A wheel shaft turns in two ball bearings, 15 x 28 x 7, inside a sleeve. The outer rings are pressed against a rib, with their outer faces 27.25 mm apart. An M5 screw in the shaft's end pulls the inner rings together with up to 6 kN. Something has to take that force between them, or it goes through the balls.

The shaft is 14.99 mm there. The shoulders that press on the far sides of the inner rings are 19 mm across, and the rib's bore is 25. The part turns with the shaft at 60 rpm. 40 a year.

The length follows from the bearings: 27.25 - 2 x 7 = 13.25 mm, the same as the rib between the outer rings. Both rows then sit without end load from the screw. That holds only if the two lengths really agree: the balls have just a few hundredths of a millimetre of end play, and a spacer 0.1 mm short would send the screw's force through them. So the rib is measured in each sleeve, and its spacer is faced to that length, 0 to 0.02 mm over.

Outside it is 19 mm, like the shoulders, so the inner rings are gripped at the same diameter from both sides and the rib stays 3 mm away. The bore is 15.2 mm, which slides over the shaft and leaves the centring to the bearings.

All edges have 0.4 mm chamfers, so each end bears from 16.0 to 18.2 mm in diameter, or 59 mm². The full 6 kN gives 102 MPa. 7075 carries that about five times over and is light. A plain turned ring does the job, faced at both ends so that they are parallel.

The model, in FreeCAD:

```python
"""Wheel spacer."""

import FreeCAD as App
import Part
from FreeCAD import Vector

SPROCKET_T = 2.5
ARM_CHAIN = 97.5
EDGE = 0.4
SHAFT_NECK = 19
WHEEL_BEARING = (15, 28, 7)
SPACER_PLAY = 0.2
ARM_IN = 126

SLEEVE_FROM = ARM_CHAIN + SPROCKET_T / 2


def spacer(size, outside, length):
    """A tube between two inner rings, which lets the end screw clamp them without loading the balls."""
    body = Part.makeCylinder(outside / 2, length)
    bore = Part.makeCylinder((size[0] + SPACER_PLAY) / 2, length + 2, Vector(0, 0, -1))
    tube = body.cut(bore)
    rims = [e for e in tube.Edges if isinstance(e.Curve, Part.Circle)]
    return tube.makeChamfer(EDGE, rims)


result = spacer(WHEEL_BEARING, SHAFT_NECK, ARM_IN - SLEEVE_FROM - 2 * WHEEL_BEARING[2])
Part.show(result)
```
